Two jobs in one part: take the blow when a carriage runs into its end stop, and trip the limit switches.

From the axis of the carriage's ball screw (25 mm diameter):
- The carriage plate's back is 15 mm in front. The part fixes there. Each end of the plate has a notch for the collar, 52 mm high and 7 mm deep, centred on the axis; the part's outer face lies flush with the notch's floor.
- A collar, 46 mm outside at its foot and 29 mm inside, is welded round the axis on the outer side. The stop pushes on it with 5.4 kN along the screw.
- Inductive switches with 5 mm range face forward, 40 mm behind the axis, from 81 to 98 mm below it.
- A guide block fills the space below -91 mm, up to 19.5 mm behind the axis. A beam's top is at -98 mm. Uprights stand on it, their fronts 40 mm behind the axis, and the part runs past them.

One part must suit both ends of the carriage. Ten a year.

The stop's force acts 15 mm behind the carriage plate and tips the part: 5,400 x 15 = 81 N m. A thick foot keeps the screws' share low. At 20 mm thick, with four M6 screws along its middle, each takes 81,000 / 10 / 4 = 2.0 kN.

It is laser-cut from 20 mm S235 and tapped on edge, 13 mm deep. The main block is 52.5 mm deep and 95 mm high. A slot 29 mm wide opens toward the carriage and leaves 2 mm on each side of the screw. It matches the collar's bore.

A tongue 13.5 mm wide runs down to 95 mm below the axis. It passes 4.5 mm behind the guide block and 2.5 mm in front of the switches, half their range. The main block clears the uprights by the same 2.5 mm. The screws lie at mid-thickness, so the collar can go on either face and one part serves both ends. It is zinc plated after the collar is welded on.

CAD program (FreeCAD, mm):

```python
"""Bellows bracket."""

import FreeCAD as App
import Part
from FreeCAD import Vector

TUBE = 60
FACE_Y = -TUBE / 2
GUIDE_H = 40
SCREW_Y = -70
SCREW_Z = 538
STRIP_T = 15
SLEEVE_BORE = 29
CARRIAGE_Y = FACE_Y - STRIP_T - GUIDE_H  # back face
BRACKET_T = 20
SENSING_GAP = 2.5
DOG_Z = 443
X, Z = Vector(1, 0, 0), Vector(0, 0, 1)
PITCH = {3: 0.5, 4: 0.7, 5: 0.8, 6: 1, 8: 1.25, 10: 1.5, 12: 1.75, 16: 2}


def tap_drill(d):
    return round(d - PITCH[d] + 0.001, 1)


def blind_tap(d, at, along, depth):
    """A blind tapped hole: the thread, then the drill's end and its point."""
    r = tap_drill(d) / 2
    end = depth + 3 * PITCH[d]
    thread = Part.makeCylinder(d / 2, depth, at, along)
    drill = Part.makeCylinder(r, end, at, along)
    point = Part.makeCone(r, 0, 0.6 * r, at + along * end, along)
    return thread.fuse([drill, point])


BRACKET_SCREWS_Z = (-39, -23, 23, 39)
HOUSING_SEAT = SCREW_Y - CARRIAGE_Y
BRACKET_TAPS = [blind_tap(6, Vector(-HOUSING_SEAT, y, BRACKET_T / 2), X, 13) for y in BRACKET_SCREWS_Z]


def bellows_bracket():
    """A block on the carriage's back that straddles the screw and takes the end stop's blow; its lower tongue passes the traverse's switches.
    From the screw's axis, x runs to the back and y up; the thickness runs along the screw."""
    back, tip = FACE_Y - SENSING_GAP - SCREW_Y, DOG_Z - SCREW_Z
    r = SLEEVE_BORE / 2
    sides = Part.makePolygon([Vector(x, y, 0) for x, y in [
        (0, -r), (-HOUSING_SEAT, -r), (-HOUSING_SEAT, -48), (24, -48), (24, tip),
        (back, tip), (back, 47), (-HOUSING_SEAT, 47), (-HOUSING_SEAT, r), (0, r)]])
    slot_end = Part.Arc(Vector(0, r, 0), Vector(r, 0, 0), Vector(0, -r, 0)).toShape()
    block = Part.Face(Part.Wire(sides.Edges + [slot_end])).extrude(Z * BRACKET_T)

    for x, y, radius in [(24, -48, 4), (24, tip, 2), (back, tip, 2), (back, 47, 4)]:
        middle = Vector(x, y, BRACKET_T / 2)
        corner = [e for e in block.Edges if e.CenterOfMass.distanceToPoint(middle) < 0.01]
        block = block.makeFillet(radius, corner)
    return block


part = bellows_bracket()
for hole in BRACKET_TAPS:
    part = part.cut(hole)

result = part
Part.show(result)
```
